Design the outside half of the left thigh of a 1.3 kg toy robot that strides over indoor floors and gets knocked over; 100,000 are needed a year. Measured from the hip axis in the thigh's middle plane (x back, y up, z outward, mm), it turns 8.5 degrees each way (8.9 at its stops) on the end of a fixed 4 mm shaft that reaches z 12, and at (2, -65) in a 7.1 mm bore of the shin, whose face lies at z 22 in a 10 mm well and which loads it with up to 20 N; outside that bore the shin has a 30 mm round recess with its floor at z 29.8. The inside half meets it on a plane through y -7, z 0 that moves outward by 0.11 per mm downward, and has 5.5 mm posts with 2.1 mm bores at (9, -13) and (6, -34), whose 4.5 mm spigots reach 1.5 mm into this half, while a trim cover with 3.4 mm pegs at (-8, -6) and (-8, -34) hides that area. The shin's tongue comes up into the thigh from below. From a 5 mm rod at (-15, -11) that reaches z 6, a 4 mm thick bar runs down to the shin at z -1 to 3, and the lead of the foot's motor passes through as well.

When its halves meet, the thigh is a box that stays open at the bottom for the shin, the bar and the lead, so this half is an open shell that leaves its mould outward: ABS, injection moulded, with 2.8 mm walls.

The hip bore is blind. It is 4.23 mm at its mouth and tapers with its core, to about 4.1 mm where the shaft ends, so it guides the tip with little play.

At the knee a 7 mm stub runs in the shin's 7.1 mm bore. It is cored to 4.4 mm to avoid a thick root, and stands on a 9.2 mm collar that stays 0.15 mm off the shin's face. At the collar's root, 12 mm from the load, 20 N gives about 3 MPa. The disc that carries the collar is only 1.6 mm thick under the ring groove in its face, and bends there at about 10 MPa, a quarter of what ABS yields at. A round disc closes the shin's recess, with 0.4 mm under it.

Wells for two 2.6 mm tapping screws open outward, where the trim cover hides the heads. Two 3.5 mm holes take the cover's pegs.

The model, in build123d:

```python
"""Left thigh outer. x runs back and z outward from the thigh's middle plane; y is the height above the floor, with the hip axis at y 189."""

import math
from bisect import bisect
from collections import namedtuple
from functools import cache
from itertools import accumulate
from build123d import *

LEG_WALL = 2.8
RIB = 1.2
DRAFT = 1.0
RIB_DRAFT = 0.6
LEAN = 2.2
SEAM, PLAY = 0.1, 0.15  # rim to parting; running play a side
GRIP = 0.05
PILOT_FLOOR = 1.5
CORE_PIN = 11
SPIGOT, FAR = 1.5, 60  # how far a boss enters its mate; a height beyond every shell
OUTER = 1
CUT = Mode.SUBTRACT
Screw = namedtuple("Screw", "d length head high pilot boss well floor")
BIG_SCREW = Screw(2.6, 8, 4.9, 2.1, 2.1, 5.5, 5.4, 2.0)
HIP = (0, 189)
KNEE = (2, 124)
BAR_OFFSET = (-15, -11)
THIGH_X = 42
SHIN_X = 50.5
HIP_SWING = 8.5  # degrees each way, at hip and knee
HIP_OVERRUN = 0.4
PEG = 3.4
CROTCH_HALF = 23.4
LEVER_KEY = 7.4
HIP_BOSS = 9
HIP_SHAFT = (4, 108)
BAR_ROD = (5, 96)
THIGH = [(125.3, -28, 15, -15.5, 29.5, 8, 8), (129, -29.3, 17, -17, 31, 8, 8), (145, -29.3, 22, -18, 29, 11, 9), (165, -28, 24.5, -18.5, 25, 10, 9),
         (181, -25.5, 24.5, -17.8, 22, 7, 6), (186, -21.5, 23, -17.8, 21.2, 4, 4), (194, -18.5, 19.5, -17.8, 20, 4, 4), (199.8, -9, 10, -17, 18.6, 3, 3)]
THIGH_SLANT, THIGH_DRUM = -0.11, [(-23.5, 176, 0), (23, 176, 0), (24.5, 202.3, 18), (-24.5, 202.3, 18)]
KNEE_R, KNEE_FACE, KNEE_STUB, TONGUE_HALF = 14.5, 21.7, 7, 13.5
THIGH_SCREWS, COVER_PEGS, THIGH_LEVEL = [(9, 176), (6, 155)], [(-8, 183), (-8, 155)], 182


def sin(angle):
    return math.sin(math.radians(angle))


def cos(angle):
    return math.cos(math.radians(angle))


def tan(angle):
    return math.tan(math.radians(angle))


def polar(r, angle, centre=(0, 0)):
    return centre[0] + r * cos(angle), centre[1] + r * sin(angle)


def bearing(a, b):
    return math.degrees(math.atan2(b[1] - a[1], b[0] - a[0]))


def rect(x0, x1, y0, y1, r=0):
    return [(x0, y0, r), (x1, y0, r), (x1, y1, r), (x0, y1, r)]


def square(side, angle=0, centre=(0, 0), r=0.4):
    """A square key with a corner at that angle."""
    return [(*polar(side / math.sqrt(2), angle + 90 * k, centre), r) for k in range(4)]


def outline(points, inset=0.0, z=0.0, slope=0.0):
    """A closed wire through corners (x, y, radius), moved inward by inset, on the plane z + slope * y."""
    if sum(a[0] * b[1] - b[0] * a[1] for a, b in zip(points, points[1:] + points[:1])) < 0:
        points = points[::-1]
    spots, corners = [Vector(p[0], p[1]) for p in points], []
    for k, p in enumerate(spots):
        u, v = (p - spots[k - 1]).normalized(), (spots[(k + 1) % len(spots)] - p).normalized()
        bend = math.atan2(u.cross(v).Z, u.dot(v))
        p = p + Vector(-u.Y - v.Y, u.X + v.X) * (inset / (1 + u.dot(v)))
        r = max(points[k][2] - inset * math.copysign(1, bend), 0.2) if points[k][2] else 0
        run = r * math.tan(abs(bend) / 2)
        corner = [p - u * run, p + (v - u).normalized() * (r / math.cos(bend / 2) - r), p + v * run] if r else [p]
        corners.append([Vector(q.X, q.Y, z + slope * q.Y) for q in corner])
    edges = []
    for corner, after in zip(corners, corners[1:] + corners[:1]):
        edges += [Edge.make_three_point_arc(*corner)] if len(corner) > 1 else []
        edges.append(Edge.make_line(corner[-1], after[0]))
    return Wire(edges)


def stack(points, levels, slope=0.0):
    """An outline carried through levels (z, inset)."""
    return Solid.make_loft([outline(points, inset, z, slope) for z, inset in levels], ruled=True)


def pad(points, z0, z1, inset=0.0, draft=DRAFT, bevel=0.0, slope=0.0):
    """An outline that holds at z0 and narrows toward z1 by the draft (widens, if that is negative)."""
    top = inset + abs(z1 - z0) * tan(draft)
    return stack(points, [(z0, inset), (z1 - math.copysign(bevel, z1 - z0), top), (z1, top + bevel)] if bevel else [(z0, inset), (z1, top)], slope)


def rib(x0, x1, y0, y1, z=-4.0):
    """A rib from its free edge at z up into the wall."""
    return pad(rect(x0, x1, y0, y1), z, FAR, draft=-RIB_DRAFT)


def turned(profile, centre=(0, 0)):
    """A profile (radius, z, corner radius) revolved about an upright axis."""
    face = Face(Plane.XZ * outline([(*p, 0)[:3] for p in profile]))
    return Pos(*centre[:2]) * Solid.revolve(face, 360, Axis.Z)


def post(centre, d, z0, z1, draft=RIB_DRAFT):
    """A round of diameter d at z0 that narrows toward z1 (widens, if the draft is negative)."""
    return turned([(0, z0), (d / 2, z0), (d / 2 - abs(z1 - z0) * tan(draft), z1), (0, z1)], centre)


def hole(centre, d, z0, z1, lead=0.0, draft=0.0):
    """A plain bore, with a lead-in chamfer at z0."""
    mouth = [(d / 2 + lead, z0), (d / 2, z0 + math.copysign(lead, z1 - z0))] if lead else [(d / 2, z0)]
    return turned([(0, z0), *mouth, (d / 2 - abs(z1 - z0) * tan(draft), z1), (0, z1)], centre)


def pillar(centre, d, z):
    """A boss from its free end at z up into the wall."""
    return post(centre, d, z, FAR, -RIB_DRAFT)


def even(rows, count):
    """So many rows at even steps, on curves through the given rows that never overshoot them."""
    steps = [math.hypot(b[0] - a[0], max(abs(v - u) for u, v in zip(a[1:5], b[1:5]))) for a, b in zip(rows, rows[1:])]
    rates = [[(v - u) / h for u, v in zip(a, b)] for a, b, h in zip(rows, rows[1:], steps)]
    slopes = [rates[0], *([2 * p * q / (p + q) if p * q > 0 else 0 for p, q in zip(a, b)] for a, b in zip(rates, rates[1:])), rates[-1]]
    run, out = [0, *accumulate(steps)], []
    for s in (i * run[-1] / (count - 1) for i in range(count)):
        k = min(bisect(run, s), len(steps)) - 1
        t, h = (s - run[k]) / steps[k], steps[k]
        out.append([(1 + 2 * t) * (1 - t) ** 2 * a + t * (1 - t) ** 2 * h * p + t * t * (3 - 2 * t) * b + t * t * (t - 1) * h * q for a, b, p, q in zip(rows[k], rows[k + 1], slopes[k], slopes[k + 1])])
    return out


def shrunk(rows, wall, count, open_start=False):
    """The rows of the room that a wall of that thickness leaves."""
    fine = even(rows, 150)
    along = [r[0] for r in fine]

    def row(s):
        k = min(max(bisect(along, s), 1), len(fine) - 1)
        return [u + (v - u) * (s - along[k - 1]) / (along[k] - along[k - 1]) for u, v in zip(fine[k - 1], fine[k])]

    out, first, last = [], along[0] + (-1 if open_start else wall), along[-1] - wall
    for s in (first + (last - first) * i / 80 for i in range(81)):
        near = [(row(s + wall * sin(a)), wall * cos(a)) for a in range(-80, 81, 8)]
        sides = [max(r[i] + d for r, d in near) if i % 2 else min(r[i] - d for r, d in near) for i in range(1, 5)]
        out.append([s, *sides, *(max(c - 0.6 * wall, 0.8) for c in row(s)[5:])])
    return even(out, count)


def half(rows, side, wall=0.0, ease=0.0, slant=0.0, level=0.0, lengthwise=False):
    """One half of a sculpted link on +z, reaching a little past its parting; with a wall, the room inside it.
    ease makes the corners facets with edges of about that radius; the parting is z = slant * (y - level)."""
    rows = [r if len(r) > 7 else (*r, *r[5:]) for r in rows]
    count, wires = min(6 + 2 * len(rows), 22), []
    for k, (y, x0, x1, z0, z1, a0, b0, a1, b1) in enumerate(shrunk(rows, wall, count) if wall else even(rows, count)):
        top, base = z1 if side > 0 else -z0, side * slant * (y - level)
        foot = base - (4 if wall else 2)
        fit = min(0.85 * (x1 - x0 - 2 * (top - base) * tan(LEAN)) / (a0 + a1), 1)
        a0, a1, b0, b1 = a0 * fit, a1 * fit, min(b0, 0.9 * (top - base)), min(b1, 0.9 * (top - base))
        flat = [(x0, foot), (x0, top - b0), (x0 + a0, top), (x1 - a1, top), (x1, top - b1), (x1, foot)]
        flat = [Vector(x + (z - base) * tan(LEAN) * (1 if i < 3 else -1), 0, z) for i, (x, z) in enumerate(flat)]
        poles = [flat[0]]
        for i, (a, b) in enumerate(zip(flat, flat[1:])):
            step = (b - a) * min(ease / (b - a).length, 1 / 3)
            poles += [a + step, b - step, b] if ease else [(a + b) / 2, b] if i % 2 == 0 else [b]
        lean = tan(DRAFT) * (1 - 2 * k / (count - 1))
        poles = [Vector(y + (p.Z - base) * lean, p.X, p.Z) if lengthwise else Vector(p.X, y + (p.Z - base) * lean, p.Z) for p in poles]
        knots = [0, 0, 0, *range(len(poles) - 2), *[len(poles) - 3] * 3]
        wires.append(Wire([Edge.make_bspline(poles, knots, 3), Edge.make_line(poles[-1], poles[0])]))
    return Solid.make_loft(wires)


def parting(slant=0.0, level=0.0, gap=SEAM):
    return Plane((0, level, gap), x_dir=(1, 0, 0), z_dir=(0, -slant, 1))


def bosses(spots, screw, heads):
    """The bosses of a row of screws in one half: wells for their heads, or posts for their threads."""
    d = screw.well + 2 * RIB if heads else screw.boss
    return [pillar(p, d, -9) for p in spots] + [Pos(*p[:2]) * Rot(0, 0, way) * rib(0, 9, -0.5, 0.5, -9) for p in spots for way in p[2:]]


def pilots(piece, spots, screw, mouths):
    """Holes for threads, from their mouths right down to the wall, so that no solid post stands behind the skin."""
    holes = []
    for p, z in zip(spots, mouths):
        skin = min(max(hit.Z for hit, _ in piece.find_intersection_points(Axis((*polar(screw.pilot, a, p), z), (0, 0, 1)))) for a in range(0, 360, 60))
        holes.append(hole(p, screw.pilot + 0.06, z, min(max(skin - PILOT_FLOOR, z + screw.length - 1), z + CORE_PIN * screw.pilot), 0.2, RIB_DRAFT))
    return holes


def fasten(piece, spots, screw, heads, slant=0.0, level=0.0):
    """Finishes those bosses on the piece in hand: each post has a spigot that bears in its well's counterbore."""
    spigot, bases = screw.boss - 1, [slant * (p[1] - level) for p in spots]
    if heads:
        seat, mouth = SPIGOT + screw.floor, spigot / 2 + 0.1
        profile = [(0, -1), (mouth + 0.2, -1), (mouth, SPIGOT), (screw.d / 2 + 0.15, SPIGOT), (screw.d / 2 + 0.15, seat), (screw.well / 2, seat), (screw.well / 2 + FAR * tan(RIB_DRAFT), FAR), (0, FAR)]
        add([Pos(0, 0, z) * turned(profile, p) for p, z in zip(spots, bases)], mode=CUT)
    else:
        add([post(p, spigot, z + 0.7, z - SPIGOT, 2) for p, z in zip(spots, bases)])
        add(pilots(piece, spots, screw, [z - SPIGOT for z in bases]), mode=CUT)


BAR_TOP, BAR_BOTTOM = [(p[0] + BAR_OFFSET[0], p[1] + BAR_OFFSET[1]) for p in (HIP, KNEE)]


@cache
def thigh(side):
    heads, slant, hem = side == OUTER, side * THIGH_SLANT, THIGH[0][0]
    knee = side * (SHIN_X - THIGH_X)  # the shin's middle plane
    face = knee + KNEE_FACE
    with BuildPart() as room:
        add([half([(115, *THIGH[0][1:]), *THIGH], side, LEG_WALL, 8, THIGH_SLANT, THIGH_LEVEL), pad(THIGH_DRUM, -9, 12 - LEG_WALL, LEG_WALL)])
        add(post(KNEE, 2 * KNEE_R - 3.2, -12, face + 0.3, RIB_DRAFT))
        add([*bosses(THIGH_SCREWS, BIG_SCREW, heads), pillar(HIP, 8 if heads else LEVER_KEY + 6.5, 6 if heads else HIP_BOSS)], mode=CUT)
    with BuildPart() as part:
        add([half(THIGH, side, 0, 8, THIGH_SLANT, THIGH_LEVEL), pad(THIGH_DRUM, -5, 12, bevel=0.8)])
        disc = [(0, -10), (KNEE_R + 0.3, -10), (KNEE_R - 0.2, face + 2), (11.5, face + 5, 1), (8, face + 5), (7.5, face + 4), (6.3, face + 4), (5.7, face + 5.3), (0, face + 5.6)]
        add(turned(disc, KNEE) - pad(rect(-20, 20, 100, hem - 0.3), -11, face))
        add([room.part, turned([(0, face), (12.2, face), (10.2, face + 2.4), (0, face + 2.4)], KNEE)], mode=CUT)
        add([post(KNEE, KNEE_STUB + 2.2, face + 3, knee + TONGUE_HALF + PLAY), post(KNEE, KNEE_STUB, knee + TONGUE_HALF + 1, knee + TONGUE_HALF - 4)])
        add(post(KNEE, KNEE_STUB - 2.6, knee + TONGUE_HALF - 5, face + 3.4), mode=CUT)
        split(bisect_by=parting(slant, THIGH_LEVEL))
        fasten(part.part, THIGH_SCREWS, BIG_SCREW, heads, slant, THIGH_LEVEL)
        if heads:
            add([hole(HIP, HIP_SHAFT[0] + 0.23, 6, 17, 0.4, RIB_DRAFT), *(hole(p, PEG + 0.1, 15, 35) for p in COVER_PEGS)], mode=CUT)
        else:
            add(pad(square(LEVER_KEY - GRIP, 45, HIP), THIGH_X - CROTCH_HALF, 5, draft=RIB_DRAFT), mode=CUT)
            ends = [polar(math.dist(HIP, BAR_TOP), bearing(HIP, BAR_TOP) + s * (HIP_SWING + HIP_OVERRUN), HIP) for s in (-1, 1)]
            w, length = BAR_ROD[0] / 2 + 0.4, math.dist(*ends) + BAR_ROD[0] / 2
            slot = Pos(*ends[0]) * Rot(0, 0, bearing(*ends)) * pad(rect(-BAR_ROD[0] / 2, length, -w, w, BAR_ROD[0] / 2), 19, 5, -0.02, RIB_DRAFT)
            add(slot, mode=CUT)  # in the inside half only: its ends meet the bar's rod and stop a forced leg
            add(pad(rect(-7.5, -1, 175, 181.5, 2), 12, 22, draft=0), mode=CUT)  # in the inside half only: for the lead of the foot's motor
    return part.part


@cache
def make_left_thigh_outer():
    return thigh(OUTER)


result = make_left_thigh_outer()
```
